Please design the pinion that moves a 1.75 t robot carriage along its rack. The rack is hardened, straight-toothed, module 4, and 39 mm wide. The pinion's pitch circle must be 80 mm, since the gearing is worked out for 1.25 m/s at 298 rpm.

Measured down from the gearbox flange: the shaft, 40 mm in diameter with a 12 mm key, has its shoulder at 34 mm and ends at 97 mm, with an M12 thread in the end. The rack lies between 64.4 and 103.4 mm. On the way there the pinion passes through a 110 mm window in the carriage. Peak torque is 450 N m, in both directions, with frequent reversals. The rack is greased but open to cement dust. We need 200 a year.

Module 4 on an 80 mm pitch circle means 20 teeth, 88 mm over the tips, which passes the window. At peak the teeth carry 450 / 0.04 = 11.3 kN. Over 39 mm of contact that is roughly 225 MPa at the root, so I choose 16MnCr5, case-hardened and ground: a hard skin against dust, a tough core against reversals. The roots are filleted.

The toothed part is 43 mm wide and overlaps the rack on both sides. A 68 mm hub joins it to the shaft's shoulder; it is smaller than the 70 mm root circle, so the hob can run out over it. Between the keyway's corners and the root circle 10.9 mm of steel remain.

The pinion is 71 mm long and ends 8 mm beyond the shaft, so that a washer and the M12 screw clamp it against the shoulder. It is turned, hobbed, broached, hardened and ground.

The part in CadQuery (millimetres):

```python
"""Track pinion."""

import math
import cadquery as cq


class Motor:
    """A servomotor or gearbox: its flange face lies on z = 0 and its shaft points down."""

    def __init__(self, shaft, shaft_length, key, overhang=9):
        self.shaft = shaft
        self.shaft_length = shaft_length
        self.key = key
        self.overhang = overhang  # of a pinion, beyond the shaft's end

    @property
    def key_top(self):
        """From the axis to the back of the DIN 6885 key."""
        return self.shaft / 2 + (3 if self.key > 6 else 2.5)


RACK_MODULE = 4
RACK_SIDE = 39
PINION_TEETH = 20
GEARBOX = Motor(40, 97, 12, overhang=8)  # IEC 60072 flange FF165
GEARBOX_SHOULDER = 34


def polar(r, degrees):
    return r * math.cos(math.radians(degrees)), r * math.sin(math.radians(degrees))


KEY_ROOM = 0.3


def toothed(module, teeth, backlash):
    """An involute spur gear's outline, with a tooth on +x."""
    pitch_r, angle = module * teeth / 2, math.radians(20)
    base_r, tip_r, root_r = pitch_r * math.cos(angle), pitch_r + module, pitch_r - 1.25 * module
    foot = root_r + 0.45 * module  # coarse pinions have filleted roots
    middle = (base_r + tip_r) / 2

    def involute(a):
        return math.tan(a) - a

    def half(r):
        return math.degrees((math.pi * module / 2 - backlash) / (2 * pitch_r) + involute(angle) - involute(math.acos(min(base_r / r, 1))))

    def at(r, side, n):
        return polar(r, 360 * n / teeth + side * half(r))

    gear = cq.Workplane("XY").moveTo(*at(foot, -1, 0))
    for k in range(teeth):
        gear = (
            gear.lineTo(*at(base_r, -1, k))
            .threePointArc(at(middle, -1, k), at(tip_r, -1, k))
            .lineTo(*at(tip_r, 1, k))
            .threePointArc(at(middle, 1, k), at(base_r, 1, k))
            .lineTo(*at(foot, 1, k))
            .threePointArc(at(root_r + 0.13 * module, 0, k + 0.33), at(root_r, 0, k + 0.42))
            .lineTo(*at(root_r, 0, k + 0.58))
            .threePointArc(at(root_r + 0.13 * module, 0, k + 0.67), at(foot, -1, k + 1))
        )
    return gear.close()


def keyway(motor, z0, z1):
    return (
        cq.Workplane("XY", origin=(0, 0, z0))
        .box(motor.key_top + KEY_ROOM, motor.key, z1 - z0, centered=(False, True, False))
    )


def make_pinion(motor, module, teeth, width, shoulder):
    tip = -motor.shaft_length - motor.overhang
    neck, top = tip + width, -shoulder
    hub = math.floor(module * (teeth - 3))
    return (
        toothed(module, teeth, 0.06 * module)
        .extrude(width)
        .translate((0, 0, tip))
        .union(cq.Workplane("XY", origin=(0, 0, neck)).circle(hub / 2).extrude(top - neck))
        .cut(cq.Workplane("XY", origin=(0, 0, tip)).circle(motor.shaft / 2).extrude(top - tip))
        .faces(">Z")
        .edges(cq.selectors.RadiusNthSelector(0))
        .chamfer(1)
        .cut(keyway(motor, tip, top))
    )


TRACK_PINION = (GEARBOX, RACK_MODULE, PINION_TEETH, RACK_SIDE + 4, GEARBOX_SHOULDER)

result = make_pinion(*TRACK_PINION)
```
